An outdoor patrol robot needs a one-piece body that keeps rain, sun and hands off its electronics and carries only light fittings. From the ground under the drive axle, 260 mm wheels turn 130 mm up with their outer faces 241 from the centre line; a 122 mm pedestal rises through the roof 46 behind, where a raised oval turret must end at 598 high; and the frame offers six M6 nuts a side, at (−222, 186), (−62, 333), (31.5, 500), (94.5, 500), (176, 333) and (344, 196), behind positive and up. Technicians reach in through a front hatch 340 wide and 305 high and lift batteries out of the tail through 179 × 235 mm, the body must come off upward in one go once the camera head, whose foot is 150 mm wide, is off the pedestal, and 100 are made a year.

For 100 large bodies a year I vacuum-form ASA, which takes sun well, over a single tool. It is worked to a 4 mm wall.

The tool must leave downward, so everything widens toward the skirt: 1.2° on the flanks, 3° on the battery hump, 6° on the turret. The wheel flares are arcs about the axle at 130 mm. The skirt ends at 168, above their widest point, so they don't lock on the tool. They reach 38.5 mm out, level with the tyres, and the arches clear the wheels by 13 mm. Wide radii, 19 mm along the body's edges, keep the sheet from thinning there.

Forming runs 12 mm past the skirt, and the edge is trimmed back. Hatch, battery opening, arches, grilles and a 140 mm hole for the pedestal are routed afterwards, and twelve holes take the frame screws. Over the 566 mm between the skirt screws, ASA moves on the aluminium frame by 566 × 40 × (95 − 23) × 10⁻⁶ = 1.6 mm for 40 °C, and two 6.6 mm holes would give only 0.6. So only the four holes at 500 are 6.6 mm, and hold the body in place. The eight below are 9 mm, which gives an M6 screw 1.5 mm each way; the farthest, 446 mm from a fixed one, needs 1.3. 18 mm washers cover them, and their screws, with a locking patch, are only lightly tightened, so that the skin can slide. Round the battery opening the roof steps down to a ledge, where a seal can lie and water drains.

CAD program (build123d, mm):

```python
"""Shell."""

import math
from functools import cache
from build123d import *

CLEAR = {2.5: 2.9, 3: 3.4, 4: 4.5, 5: 5.5, 6: 6.6, 8: 9}  # clearance holes
SIDES = (-1, 1)  # left, right
DOWN = (Align.CENTER, Align.CENTER, Align.MAX)


def sin(degrees):
    return math.sin(math.radians(degrees))


def cos(degrees):
    return math.cos(math.radians(degrees))


def tan(degrees):
    return math.tan(math.radians(degrees))


def at(point, z=(0, 0, 1), x=None):
    """A place whose z axis, and if given its x axis, point as named."""
    return Location(Plane(origin=point, z_dir=z, x_dir=x))


def grid(xs, ys):
    return [(x, y) for x in xs for y in ys]


def corners(x, y):
    return grid((-x / 2, x / 2), (-y / 2, y / 2))


def shifted(centre, points):
    return [(centre[0] + x, centre[1] + y) for x, y in points]


def circle(d, count, start=0):
    return [(d / 2 * cos(start + 360 * k / count), d / 2 * sin(start + 360 * k / count)) for k in range(count)]


def outline(points, inset=0):
    """A sketch through corners (x, y) or (x, y, radius), drawn in by inset. A negative radius is a chamfer."""
    if sum(a[0] * b[1] - b[0] * a[1] for a, b in zip(points, [*points[1:], points[0]])) < 0:
        points = points[::-1]
    with BuildSketch(mode=Mode.PRIVATE) as shape:
        Polygon(*[p[:2] for p in points], align=None)
        for x, y, *radius in points:
            if radius:
                (fillet if radius[0] > 0 else chamfer)(shape.vertices().sort_by_distance((x, y, 0))[0], abs(radius[0]))
        if inset:
            offset(amount=-inset, kind=Kind.INTERSECTION)
    return shape.sketch


def oblong(wide, high, radius=0, centre=(0, 0)):
    with BuildSketch(mode=Mode.PRIVATE) as shape:
        RectangleRounded(wide, high, radius) if radius else Rectangle(wide, high)
    return Pos(*centre) * shape.sketch


def disc(d, centre=(0, 0)):
    with BuildSketch(mode=Mode.PRIVATE) as shape:
        Circle(d / 2)
    return Pos(*centre) * shape.sketch


def both(points):
    """An outline from its half at positive x."""
    return [*points, *[(-p[0], *p[1:]) for p in points[::-1] if p[0]]]


def turned(profile):
    """A body of revolution about z through corners (diameter, z) or (diameter, z, radius)."""
    with BuildPart() as body:
        revolve(Plane.XZ * outline([(p[0] / 2, *p[1:]) for p in profile]), Axis.Z)
    return body.part


def drill(places, d, depth):
    """Flat-bottomed holes into the part that is being built, down the z axis of each place."""
    with Locations(*places):
        Cylinder(d / 2, depth, align=DOWN, mode=Mode.SUBTRACT)


AXLE_Z = 130
PAN_X = 46
WALL = 4
SKIRT_Z, ROOF_Z, SHELL_HALF, SIDE_DRAFT = 168, 570, 203, 1.2
TOOL_Z = SKIRT_Z - 12  # the shell is formed this far down, and trimmed
KNEE_X, KNEE_Z, KNEE_R, NOSE_LEAN, CHIN_LEAN = -322, 262, 50, 29.5, 4
BODY_EDGE, DECK_EDGE, HUMP_EDGE, BLEND = 19, 10, 15, 6
BACK_X, DECK_Z, DECK_FALL, TAIL_X = 232, 322, 10, 542
HUMP_HALF, HUMP_DRAFT, HUMP_X, HUMP_Z, HUMP_FALL = 146, 3, 519, 370, 31
ARCH_R, FLARE_R, FLARE_OUT = 143, 182, 37
TURRET_LONG, TURRET_WIDE, TURRET_NOSE, TURRET_DRAFT = 352, 194, 64, 6
RING_Z = 598
PEDESTAL_D = 122
BEACON_AT, BEACON_Z, BEACON_D, BEACON_HOLES = (-123, -152), 580, 56, circle(34, 3)
HATCH_HALF = 170
HATCH_LOW = 210
HATCH_TOP = 515
HATCH_R = 14
SEAM = 1.5
FOAM_GAP = 4
FLAP_X = -211
FLAP_Z = 253
FLAP_WIDE = 74
FLAP_HIGH = 104
SLOT_X, SLOT_Z = -301, 201  # the skirt is cut away behind the bumper, which slides in under the nose
SPEAKER_AT, FAN_AT = (-114, 362), (63, 412)
SKIRT_SCREWS, TRAY_SCREWS, STAND_SCREWS = [(-222, 186), (344, 196)], [(-62, 333), (176, 333)], [(FAN_AT[0] + side * 31.5, 500) for side in SIDES]
SHELL_SCREWS = SKIRT_SCREWS + TRAY_SCREWS + STAND_SCREWS
SLIDE_D = 9  # holes for the skirt and tray screws, under 18 mm washers: the ASA moves there on the aluminium frame
WHIP_X, WHIP_Y = 397, 171
NOSE_CAMERA_Z = 539
NOSE_SLEEVE_D = 38
AERIAL_X, AERIAL_Z, AERIAL_HOLES, AERIAL_FEED, FEED_D = -212, 314, [(-10, -14), (8, -42)], (0, -26), 8.5
TAIL_SCREW, INSERT_D, TAIL_GAP = (340, 393), 5, 1
BACK_SCREW_Y, BACK_SCREW_Z = 80, 345  # two more screws, in the tail cover's back
BAY_X, BAY_LONG, BAY_WIDE, BAY_R, UPSTAND = 410.5, 179, 235, 5, 4  # the batteries come out under the tail cover
LEDGE_X, LEDGE = 304, UPSTAND + FOAM_GAP - TAIL_GAP  # there the roof steps down, to a ledge that drains round the upstand
VENT_AT = (310, 417)
VENT = [(0, 0, 5), (82, 0, 5), (0, 49, 5)]
RING_SCREWS = [(PAN_X + x, y) for x, y in ((-156, 0), (156, 0), *corners(150, 138))]


def nose_x(z):
    return KNEE_X + (z - KNEE_Z) * tan(NOSE_LEAN if z > KNEE_Z else CHIN_LEAN)


def deck_z(x):
    return DECK_Z - (x - BACK_X) * tan(DECK_FALL)


def hump_z(x):
    return HUMP_Z + (HUMP_X - x) * tan(HUMP_FALL)


def side_y(z, half=SHELL_HALF, draft=SIDE_DRAFT, base=SKIRT_Z):
    return half - (z - base) * tan(draft)


def flank(side, x, z, depth=0):
    """A place on the shell's flank, with z pointing out."""
    return at((x, side * side_y(z), z), (0, side * cos(SIDE_DRAFT), sin(SIDE_DRAFT)), (-side, 0, 0)) * Pos(0, 0, -depth)


def hump_flank(side, x, z, depth=0):
    return at((x, side * side_y(z, HUMP_HALF, HUMP_DRAFT, 280), z), (0, side * cos(HUMP_DRAFT), sin(HUMP_DRAFT)), (-side, 0, 0)) * Pos(0, 0, -depth)


def deck(side):
    return at((WHIP_X, side * WHIP_Y, deck_z(WHIP_X)), (sin(DECK_FALL), 0, cos(DECK_FALL)), (cos(DECK_FALL), 0, -sin(DECK_FALL)))


def hump(x, y, depth=0):
    return at((x, y, hump_z(x)), (sin(HUMP_FALL), 0, cos(HUMP_FALL)), (0, 1, 0)) * Pos(0, 0, -depth)


def tail_screws(depth=0):
    back = [at((HUMP_X + (HUMP_Z - BACK_SCREW_Z) * tan(HUMP_DRAFT), side * BACK_SCREW_Y, BACK_SCREW_Z), (cos(HUMP_DRAFT), 0, sin(HUMP_DRAFT))) for side in SIDES]
    return [p * Pos(0, 0, -depth) for p in (*[hump_flank(side, *TAIL_SCREW) for side in SIDES], *back)]


def drafted(profile, inset, edge, half=SHELL_HALF, draft=SIDE_DRAFT, base=SKIRT_Z):
    """A side view drawn out to two leaning flanks, with rounded edges."""
    low = min(p[1] for p in profile) + inset
    width = [side_y(z, half, draft, base) - inset / cos(draft) for z in (0, 700)]
    with BuildPart() as body:
        extrude(Plane.XZ * outline(profile, inset), 300, both=True)
        extrude(Plane.YZ * outline(both([(width[0], 0), (width[1], 700)])), 700, both=True, mode=Mode.INTERSECT)
        fillet([e for e in body.edges() if abs(e.center().Y) > 50 and e.center().Z > low + 1], edge - inset)
    return body.part


def oval(z, inset=0):
    """The turret's plan at a height: four arcs."""
    less = inset / cos(TURRET_DRAFT) + (z - RING_Z) * tan(TURRET_DRAFT)
    a, b, r = TURRET_LONG / 2 - less, TURRET_WIDE / 2 - less, TURRET_NOSE - less
    big = ((a - r) ** 2 + b * b - r * r) / (2 * (b - r))
    x, y = (a - r) * big / (big - r), (big - b) * r / (big - r)
    with BuildSketch(mode=Mode.PRIVATE) as plan:
        with BuildLine():
            for side in SIDES:
                ThreePointArc((side * x, -side * y), (side * a, 0), (side * x, side * y))
                ThreePointArc((side * x, side * y), (0, side * b), (-side * x, side * y))
        make_face()
    return Pos(PAN_X, 0, z) * plan.sketch


def turret(low, high, inset=0, edge=0):
    with BuildPart() as body:
        extrude(oval(low, inset), high - low, dir=(0, 0, 1), taper=TURRET_DRAFT)
        if edge:
            fillet(body.edges().group_by(Axis.Z)[-1], edge)
    return body.part


def hump_body(inset, ledge=0):
    drop = ledge / (cos(HUMP_FALL) - sin(HUMP_FALL) * tan(HUMP_DRAFT))
    foot = hump(LEDGE_X + ledge * cos(HUMP_FALL), 0, ledge).position
    step = [(foot.X, foot.Z, 4), (LEDGE_X, hump_z(LEDGE_X), 17)] if ledge else []
    side = [(150, 200), (HUMP_X + 170 * tan(HUMP_DRAFT), 200), (HUMP_X + drop * tan(HUMP_DRAFT), HUMP_Z - drop, 22), *step, (205, hump_z(205), 20), (150, hump_z(205) - 40)]
    return drafted(side, inset, HUMP_EDGE, HUMP_HALF, HUMP_DRAFT, 280)


def flare(inset):
    """The wheel arch: it rises from the flank in a hollow sweep and ends in a round lip."""
    profile = [(0, -30), (FLARE_R + 24, -30), (FLARE_R + 24, -9), (FLARE_R - 19, 6, 24), (ARCH_R + 9, FLARE_OUT, 7), (0, FLARE_OUT + 26)]
    with BuildPart() as body:
        section = outline(both(profile), inset) & oblong(400, 400, 0, (200, 0))
        revolve(Plane.XZ * section, Axis.Z)
    return body.part


@cache
def shell_body(inset):
    """The shell as a solid, drawn in by inset: 0 is the skin, WALL the forming tool."""
    low = TOOL_Z - 20
    with BuildPart() as body:
        add(drafted([(nose_x(low), low), (BACK_X + 9, low), (BACK_X - 11, ROOF_Z, 45), (nose_x(ROOF_Z), ROOF_Z, 70), (KNEE_X, KNEE_Z, KNEE_R)], inset, BODY_EDGE))
        add(drafted([(120, low), (TAIL_X + 4, low), (TAIL_X, deck_z(TAIL_X), 14), (BACK_X - 6, deck_z(BACK_X - 6), 45), (BACK_X - 50, 470, 14), (120, 470, 14)], inset, DECK_EDGE))
        fillet(body.edges(Select.NEW), BLEND + inset)
        add(hump_body(inset, LEDGE))
        fillet(body.edges(Select.NEW), BLEND + inset)
        add(turret(ROOF_Z - 30, RING_Z - inset, inset, 7 - inset))
        fillet(body.edges(Select.NEW), 2 * BLEND + inset)
        with Locations(BEACON_AT):
            add(turned([(0, 520), (BEACON_D + 18 - 2 * inset, 520), (BEACON_D + 8 - 2 * inset, BEACON_Z - inset, 7 - inset), (0, BEACON_Z - inset)]))
        fillet(body.edges(Select.NEW), BLEND / 2 + inset)
        with Locations(*[flank(side, 0, AXLE_Z) for side in SIDES]):
            add(flare(inset))
        split(bisect_by=Plane.XY.offset(TOOL_Z - inset))
    return body.part


def grille(centre, d, count, slot):
    """Level slots that fill a circle."""
    rows = [(k - (count - 1) / 2) * d / count for k in range(count)]
    with BuildSketch(mode=Mode.PRIVATE) as slots:
        for z in rows:
            with Locations((centre[0], centre[1] + z)):
                SlotOverall(round(2 * math.sqrt(d * d / 4 - z * z)), slot)
    return slots.sketch


def shell_openings():
    """What is routed out of the shell: for each way of looking, the outlines (x, z), (y, z) or (x, y)."""
    arch = disc(2 * ARCH_R, (0, AXLE_Z))
    flap = Pos(FLAP_X, FLAP_Z) * oblong(FLAP_WIDE + 2 * SEAM, FLAP_HIGH + 2 * SEAM, 5)
    vent = Pos(*VENT_AT) * outline(VENT)
    hatch = Pos(0, (HATCH_LOW + HATCH_TOP) / 2) * oblong(2 * (HATCH_HALF + SEAM), HATCH_TOP - HATCH_LOW + 2 * SEAM, HATCH_R)
    corner, chin = oblong(50, 50, 5, (SLOT_X - 25, SLOT_Z - 25)), oblong(2 * (SHELL_HALF - 10), 50, 5, (0, SLOT_Z - 25))
    return {"left": [arch, flap, grille(SPEAKER_AT, 82, 9, 4.5), vent, corner], "right": [arch, grille(FAN_AT, 126, 14, 4.5), vent, corner],
            "front": [hatch, disc(NOSE_SLEEVE_D + 0.4, (0, NOSE_CAMERA_Z)), chin],
            "top": [disc(PEDESTAL_D + 18, (PAN_X, 0)), oblong(BAY_LONG, BAY_WIDE, BAY_R, (BAY_X, 0))]}


def shell_holes():
    """Drilled holes: place and diameter."""
    return [*[(flank(side, x, z), CLEAR[6] if (x, z) in STAND_SCREWS else SLIDE_D) for side in SIDES for x, z in SHELL_SCREWS], *[(deck(side), 10.5) for side in SIDES],
            *[(p, INSERT_D) for p in tail_screws()], *[(Pos(x, y, RING_Z), CLEAR[4]) for x, y in RING_SCREWS],
            (Pos(*BEACON_AT, BEACON_Z), 12.5), *[(Pos(*p, BEACON_Z), CLEAR[4]) for p in shifted(BEACON_AT, BEACON_HOLES)],
            *[(flank(1, AERIAL_X, AERIAL_Z) * Pos(*p), CLEAR[4]) for p in AERIAL_HOLES], (flank(1, AERIAL_X, AERIAL_Z) * Pos(*AERIAL_FEED), FEED_D)]


cuts = shell_openings()
with BuildPart() as shell:
    add(shell_body(0))
    add(shell_body(WALL), mode=Mode.SUBTRACT)
    split(bisect_by=Plane.XY.offset(SKIRT_Z))
    for name, side in (("left", -1), ("right", 1)):
        for shape in cuts[name]:
            extrude(Plane.XZ.offset(-side * 120) * shape, 180, dir=(0, side, 0), mode=Mode.SUBTRACT)
    for shape in cuts["front"]:
        extrude(Plane.YZ.offset(-125) * shape, 240, dir=(-1, 0, 0), mode=Mode.SUBTRACT)
    for shape in cuts["top"]:
        extrude(Plane.XY.offset(340) * shape, 280, dir=(0, 0, 1), mode=Mode.SUBTRACT)
    for place, d in shell_holes():
        drill([place * Pos(0, 0, 1)], d, WALL + 2)

result = shell.part
```
